This is the intermediate gear shaft of a robot's wrist. It takes torque from a large input wheel and drives the output wheel at 4.67 to 1.

It runs in two 30205 taper roller bearings (25 × 52 × 16.25), whose outer rings' backs are 105 mm apart. Measure from the lower one. The output wheel has 56 teeth of module 4 with a profile shift of −0.4. Its teeth lie from 17.75 to 59.75 mm, and the centre distance is 135.85 mm. The input wheel's hub is 24 mm long and starts at 61.25 mm. Its bore can be made to suit you. Above it come a 3 mm washer and a 0.5 mm shim.

An 8 mm hexagon rod stands still in the middle of the shaft. Torque is 0.29 kNm rated and 0.71 kNm at peak, in oil. The shop cannot grind teeth. We build 1,000 a year.

The ratio asks for 12 teeth. So few would be undercut, so the pinion has a profile shift of +0.4, which also matches the wheel's −0.4. Its face is 45 mm wide and covers the wheel's 42 mm.

The input wheel has to sit right beside these teeth. Instead of a key, the same teeth run on for another 24 mm, turned down to a 52 mm crest, and serve as a spline. One hobbing pass cuts both. The first 6.5 mm of this stretch keeps a ground crest of 54.04 mm, on which the wheel is pressed and centred, because the spline's flanks stay as hardened.

The shaft is turned from 16MnCr5 and case hardened for the tooth load. Both bearing seats are ground to 25.02 mm, to grip the inner rings. An 11 mm bore clears the rod, whose corners measure 9.2 mm.

The part in build123d (millimetres):

```python
"""Countershaft 5, the wrist's intermediate gear shaft. z = 0 is where its teeth start, 16.25 above the back of the lower bearing's outer ring."""

import math
from collections import namedtuple
from build123d import *

GRIP = 0.04  # goes on every shaft that is pressed into a made bore
Gear = namedtuple("Gear", "module teeth shift wide")
HERE = Location()
CUT = Mode.SUBTRACT


class R(float):
    """A corner of an outline that is rounded; a plain number is a chamfer."""


def up(z):
    return Pos(0, 0, z)


def polar(r, angle):
    return r * math.cos(math.radians(angle)), r * math.sin(math.radians(angle))


def outline(points):
    """A face in XY through (x, y) or (x, y, corner)."""
    flat, ends, edges = [Vector(*p[:2]) for p in points], [], []
    for k, p in enumerate(points):
        here, size = flat[k], p[2] if len(p) > 2 else 0
        back, ahead = (flat[k - 1] - here).normalized(), (flat[(k + 1) % len(flat)] - here).normalized()
        half = math.radians(back.get_angle(ahead)) / 2
        leg = size / math.tan(half) if isinstance(size, R) else size
        middle = here + (back + ahead).normalized() * (size / math.sin(half) - size) if isinstance(size, R) else None
        ends.append((here + back * leg, middle, here + ahead * leg))
    for (a, middle, b), (following, _, _) in zip(ends, ends[1:] + ends[:1]):
        if (a - b).length > 1e-6:
            edges.append(Edge.make_line(a, b) if middle is None else Edge.make_three_point_arc(a, middle, b))
        if (b - following).length > 1e-6:
            edges.append(Edge.make_line(b, following))
    return Face(Wire(edges))


def turned(profile, at=HERE, mode=Mode.ADD):
    """Revolves a half section, given as (diameter, z) or (diameter, z, corner), about the place's Z."""
    half = outline([(p[0] / 2, *p[1:]) for p in profile]).moved(at * Rot(90, 0, 0))
    revolve(half, Axis.Z.located(at), mode=mode)


def prism(face, at, z0, z1, taper=0, mode=Mode.ADD):
    placed = (face if face.normal_at().Z * (z1 - z0) > 0 else -face).moved(at * up(z0))
    extrude(placed, abs(z1 - z0), taper=taper, mode=mode)


BACKLASH = 0.025  # of the module, off each gear of a pair
PRESSURE_ANGLE = math.radians(20)


def tip(gear):
    return gear.module * (gear.teeth + 2 + 2 * gear.shift)


def flank(gear):
    """Radius and half angle of a tooth at its root and at three places up the involute."""
    m, z, shift, _ = gear
    base, root = m * z / 2 * math.cos(PRESSURE_ANGLE), tip(gear) / 2 - 2.25 * m
    involute = lambda a: math.tan(a) - a
    half = lambda r: math.degrees((math.pi / 2 + 2 * shift * math.tan(PRESSURE_ANGLE) - BACKLASH) / z + involute(PRESSURE_ANGLE) - involute(math.acos(min(base / r, 1))))
    start = max(base, root + 0.1 * m)
    return [(r, half(r)) for r in (root, start, (start + tip(gear) / 2) / 2, tip(gear) / 2 + 0.01)]


def toothed(gear):
    """The outline of a spur gear; a tooth stands on +X."""
    side, step, edges = flank(gear), 360 / gear.teeth, []
    for k in range(gear.teeth):
        rise, fall = ([polar(r, k * step + way * a) for r, a in side] for way in (-1, 1))
        edges += [Edge.make_line(*rise[:2]), Edge.make_three_point_arc(*rise[1:]), Edge.make_three_point_arc(rise[3], polar(side[3][0], k * step), fall[3]),
                  Edge.make_three_point_arc(*fall[:0:-1]), Edge.make_line(fall[1], fall[0]), Edge.make_line(fall[0], polar(side[0][0], (k + 1) * step - side[0][1]))]
    return Wire(edges)


def teeth(gear, z0):
    prism(Face(Wire.make_circle(tip(gear) / 2 + 2), [toothed(gear)]), HERE, z0, z0 + gear.wide, mode=CUT)


COUNTER_5 = Gear(4, 12, 0.4, 45)
Taper = namedtuple("Taper", "bore outside wide cup")
COUNTER_BEARING = Taper(25, 52, 16.25, 13)


def journal(bearing):
    """The seat that grips its inner ring."""
    return bearing.bore + (GRIP if bearing.bore > 45 else 0.02)


PLATE = 3
BUSH_ROD = 8
Spline = namedtuple("Spline", "bore crest pilot long")
SPLINE_5 = Spline(45.5, 52, 54, 24)
PILOT_LONG = 7


def countershaft_blank(gear, spline):
    track, pilot, bore = journal(COUNTER_BEARING), spline.pilot + GRIP, BUSH_ROD + 3
    step, shoulder = gear.wide + PILOT_LONG - 0.5, gear.wide + spline.long
    return [(bore, -15), (track, -15, 1), (track, 0), (tip(gear), 0), (tip(gear), gear.wide), (pilot, gear.wide), (pilot, step, 0.5), (spline.crest, step), (spline.crest, shoulder, 1),
            (track, shoulder), (track, shoulder + PLATE + 15, 1), (bore, shoulder + PLATE + 15)]


def run_on(pinion, spline):
    return pinion._replace(wide=pinion.wide + spline.long)


pinion = COUNTER_5
spline = SPLINE_5

with BuildPart() as shaft:
    turned(countershaft_blank(pinion, spline))
    teeth(run_on(pinion, spline), 0)

result = shaft.part
```
